An operator raises and lowers a hoist's load by pressing a rubber grip up or down. Your part is the grip's core, which slides on the load shaft and passes the hand's force to a small force sensor.

Heights are in mm from the handle's underside, on the shaft's axis. The shaft is 20 across; two linear ball bushes, 20 x 28 x 30, run on it. The rubber is moulded on between -151 and -1.5, and a hand must close round it. The sensor stands on your part at height 10, 22 mm behind the axis, with an M4 stud 6 long. Two fixed cheeks, 40.6 apart left to right, reach from 0 to 10 and must stop a twist; the opening round them has a radius of 28.5. A swivel begins at -153.

Expect 100 N from the hand, sometimes sideways. Friction would spoil the reading. 200 a year.

The sensor should feel the hand and little else, so the core has to be light and slide without sticking. I turn it from 6061-T6.

The sensor pulls 22 mm off the axis, which tilts the tube. I put the bushes at the very ends, -151 and 10, with centres 131 mm apart. A hand force of 100 N then loads each bush sideways with only 100 × 22 / 131 = 17 N.

The tube is 32 outside, which leaves 2 mm of wall round the 28 mm bush seats and keeps the rubber slim. Between the seats the bore is 22, clear of the shaft, and its steps stop the bushes.

At the top a flange of 54 mm, 7 thick, reaches out to the sensor and gives its stud a full thread. Two flats, 40 apart, run between the cheeks with 0.3 mm each side, so a twist of the hand stays off the sensor.

CAD program (CadQuery, mm):

```python
"""Grip tube."""

import cadquery as cq

GRIP_LOW = -151
TUBE_D = 32
TUBE_BORE = 28
BUSH_L = 30
TUBE_FLANGE = 54
TUBE_TOP = 10
TUBE_OUT = [(TUBE_D / 2, GRIP_LOW), (TUBE_D / 2, TUBE_TOP - 7), (TUBE_FLANGE / 2, TUBE_TOP - 7), (TUBE_FLANGE / 2, TUBE_TOP)]
TUBE_IN = [(TUBE_BORE / 2, GRIP_LOW), (TUBE_BORE / 2, GRIP_LOW + BUSH_L), (11, GRIP_LOW + BUSH_L), (11, TUBE_TOP - BUSH_L), (TUBE_BORE / 2, TUBE_TOP - BUSH_L), (TUBE_BORE / 2, TUBE_TOP)]
LINK_Y = 22
TUBE_FLATS = 40


def half_section(outside, inside):
    """Half of a turned piece: both lists are (radius, z), from below."""
    return cq.Workplane("XZ").polyline([*outside, *reversed(inside)]).close()


link_hole = cq.Workplane("XY").center(0, LINK_Y).circle(4 / 2).extrude(TUBE_TOP)

result = (
    half_section(TUBE_OUT, TUBE_IN)
    .revolve(360, (0, 0, 0), (0, 1, 0))
    .intersect(cq.Workplane("XY").box(TUBE_FLATS, 2 * TUBE_FLANGE, -4 * GRIP_LOW))
    .cut(link_hole)
)
```
